Inside a robot's hand, a small gearmotor turns the gripper about its long axis. You are designing the gear on the motor's shaft.

It drives a 50-tooth steel gear of module 1, 20° pressure angle and 9 mm face, whose axis is 35 mm away. Measured from the motor's face, that gear runs from 11 to 20 mm, and the free space from 10 to 20.5 mm. The pocket round your gear is 24 mm in diameter.

The motor's shaft is 6 mm thick and ends at 19 mm. It has a 2 × 2 mm key, 8 mm long. Torque is 3.5 N m at 50 rpm, half as much again at peak, in both directions. The gears are greased and sealed in. We build 60 hands a year.

Centres of 35 mm with a 50-tooth mate leave 20 teeth at module 1. The tips are then 22 mm across, 1 mm clear of the pocket all round.

At peak the tooth force is 5.25 / 0.010 = 525 N. On the full 9 mm face that bends the teeth with 525 / (9 × 1 × 0.32) = 182 MPa, which 42CrMo4 carries without case-hardening, so no grinding follows.

The blank is turned, its 2 mm keyway is broached, and the teeth are hobbed. The gear is a plain disc, since there is no length to spare for a hub. From keyway to tooth root, about 4.6 mm of steel remains. The teeth are thinned slightly for backlash, as the load reverses and the centres are fixed. A lead-in at the bore's motor side helps it onto the shaft, where retaining compound keeps it in place.

CAD program (build123d, mm):

```python
"""Roll pinion. Its motor side lies on z = 0, 11 mm from the motor's face, and z points away from the motor."""

import math
from build123d import *

LEAD_IN = 0.4


class Sizes:
    """A set of named sizes."""

    def __init__(self, **sizes):
        self.__dict__.update(sizes)

    def but(self, **sizes):
        return Sizes(**{**vars(self), **sizes})


SMALL_MOTOR = Sizes(name="Small", d=28, head=38, can=92, boss=14, pcd=22, m=3, shaft=6, out=19, key=2, key_l=8)
HAND_MOTOR = SMALL_MOTOR.but(name="Hand", can=42)  # brushless, with neither brake nor encoder behind it
BACKLASH = 0.12
ROLL_PINION_TEETH = 20
ROLL_GEAR_W = 9
KEYS = {2: (2, 1.2, 1), 3: (3, 1.8, 1.4), 4: (4, 2.5, 1.8), 5: (5, 3, 2.3), 8: (7, 4, 3.3)}  # DIN 6885: height, depth in the shaft, depth in the hub
Z = Vector(0, 0, 1)
ABOVE = (Align.CENTER, Align.CENTER, Align.MIN)
CUT = Mode.SUBTRACT


def polar(r, degrees):
    return r * math.cos(math.radians(degrees)), r * math.sin(math.radians(degrees))


def frame(origin, z=Z, x=None):
    return Plane(origin, x_dir=x, z_dir=z).location


def mouths(points, out):
    """Where holes begin or screw heads bear; each place has its z pointing out."""
    return [frame(p, out) for p in points]


def top(places, z):
    return mouths([(x, y, z) for x, y in places], Z)


def under(places, z):
    return mouths([(x, y, z) for x, y in places], -Z)


def seats(places, d, depth):
    """Bores with a lead-in."""
    for place in places:
        turn((0, 0), (d + 2 * LEAD_IN, 0), (d, -LEAD_IN), (d, -depth), (0, -depth), axis=place, mode=CUT)


def half_section(*corners, axis=None):
    """The half section of a round shape from corners (diameter, z) or (diameter, z, chamfer)."""
    spots = [Vector(c[0] / 2, c[1]) for c in corners]
    points = []
    for k, (spot, corner) in enumerate(zip(spots, corners)):
        beside = (spots[k - 1], spots[(k + 1) % len(spots)])
        points += [spot + (other - spot).normalized() * corner[2] for other in beside] if len(corner) > 2 else [spot]
    return (axis or Location()) * Plane.XZ.location * Face(Wire.make_polygon(points))


def turn(*corners, axis=None, mode=Mode.ADD):
    """Revolves a half section about z, or about the z of axis."""
    revolve(half_section(*corners, axis=axis), Axis.Z.located(axis or Location()), mode=mode)


def outline(*corners):
    """A face from corners (x, y) or (x, y, radius)."""
    with BuildSketch() as sketch:
        area = sum(a[0] * b[1] - a[1] * b[0] for a, b in zip(corners, corners[1:] + corners[:1]))
        Polygon(*[c[:2] for c in (corners if area > 0 else corners[::-1])], align=None)
        for x, y, r in (c for c in corners if len(c) > 2):
            fillet(sketch.vertices().sort_by_distance((x, y, 0))[0], r)
    return sketch.sketch


def rectangle(x0, y0, x1, y1, r=None):
    return outline(*[(*c, r) if r else c for c in ((x0, y0), (x1, y0), (x1, y1), (x0, y1))])


def prism(shape, z0, z1, on=Plane.XY, mode=Mode.ADD):
    extrude(on.offset(z0).location * shape, z1 - z0, dir=on.z_dir, mode=mode)


def keyway(bore, key, z0, z1, axis=None):
    """A hub's keyway, toward x."""
    prism(rectangle(0, -key / 2, bore / 2 + KEYS[key][2], key / 2), z0, z1, Plane(axis or Location()), CUT)


def teeth(module, count, pressure=20):
    """An involute gear's outline with a tooth on x."""
    r = module * count / 2
    base, tip, root = r * math.cos(math.radians(pressure)), r + module, r - 1.25 * module
    involute = lambda at: math.tan(math.acos(min(base / at, 1))) - math.acos(min(base / at, 1))
    half = lambda at: math.degrees((math.pi * module / 2 - BACKLASH) / (2 * r) + involute(r) - involute(at))
    flank = [max(base, root) + (tip - max(base, root)) * f for f in (0, 0.45, 1)]
    edges = []
    for k in range(count):
        a, b = k * 360 / count, (k + 1) * 360 / count
        edges += [Edge.make_three_point_arc(*[polar(at, a + side * half(at)) for at in flank]) for side in (-1, 1)]
        edges.append(Edge.make_line(polar(tip, a - half(tip)), polar(tip, a + half(tip))))
        edges.append(Edge.make_line(polar(root, a + half(root)), polar(root, b - half(root))))
        if base > root:
            edges += [Edge.make_line(polar(root, a + side * half(root)), polar(base, a + side * half(root))) for side in (-1, 1)]
    return Face(Wire.combine(edges)[0])


module = 1
count = ROLL_PINION_TEETH
width = ROLL_GEAR_W
bore = HAND_MOTOR.shaft
key = HAND_MOTOR.key
hub_w = None

length = hub_w or width
with BuildPart() as gear:
    prism(teeth(module, count), 0, width)
    if hub_w:
        Cylinder(bore / 2 + 6, hub_w, align=ABOVE)
    seats(top([(0, 0)], length) if hub_w else under([(0, 0)], 0), bore, length)
    keyway(bore, key, 0, length)

result = gear.part
```
